Between the two plates of a wooden robot's upper arm, a cross piece keeps them apart and also ends the forearm's travel both ways.

- Datum: middle of the seats; x is negative toward the elbow, whose axis is at x = -50.4.
- Arm plates: inner faces at ±15.75 mm, 3 mm thick, seats 20 mm long.
- The forearm's plates run at 12.5 to 15.5 mm either side of the middle.
- Forearm fully raised: the edge of its tail comes down on the upper corner at x = -21.9, with about 10 N.
- Forearm fully lowered: its spurs come up flat against the underside, between x = -21.9 and -16.4, with up to 50 N in all.
- Indoor use, 2,000 a year.

Both stops can share one edge, so this is a flat plate of 3 mm MDF, laser-cut, with a nose toward the elbow. The nose ends at x = -21.9, where the tail's edge has to be caught. Its length thus sets the raised end of the travel, and its underside the lowered end.

The nose keeps the full 31.5 mm between the plates, because the forearm strikes near both sides. The worst case is the spurs' 50 N right at the tip, 11.9 mm beyond the end of the seats: 50 x 11.9 = 595 N mm. A section of 31.5 x 3 mm then sees 12.6 MPa, about half of what the board bears.

At the other end the plate stops 12 mm from the middle, just past its tabs. The tabs are 20 mm long, end flush with the arm's outer faces and are glued.

The model, in OpenSCAD:

```openscad
// Stop spacer.

$fn = 96;

T = 3;
PLAY = 0.25; // between plates that move past each other
TAB = 20;
TAB_R = 0.5;
FORE_IN = 12.5;
BOOM_IN = FORE_IN + T + PLAY;
SPACER_L = 24;
STOP_NOSE = 21.9; // from the middle of the stop spacer toward the elbow

module arm_spacer_profile() {
    square([SPACER_L, 2 * BOOM_IN], center = true);
    offset(r = TAB_R)
        square([TAB - 2 * TAB_R, 2 * (BOOM_IN + T - TAB_R)], center = true);
}

linear_extrude(height = T, center = true)
    union() {
        arm_spacer_profile();
        translate([-STOP_NOSE, -BOOM_IN])
            square([STOP_NOSE, 2 * BOOM_IN]);
    }
```
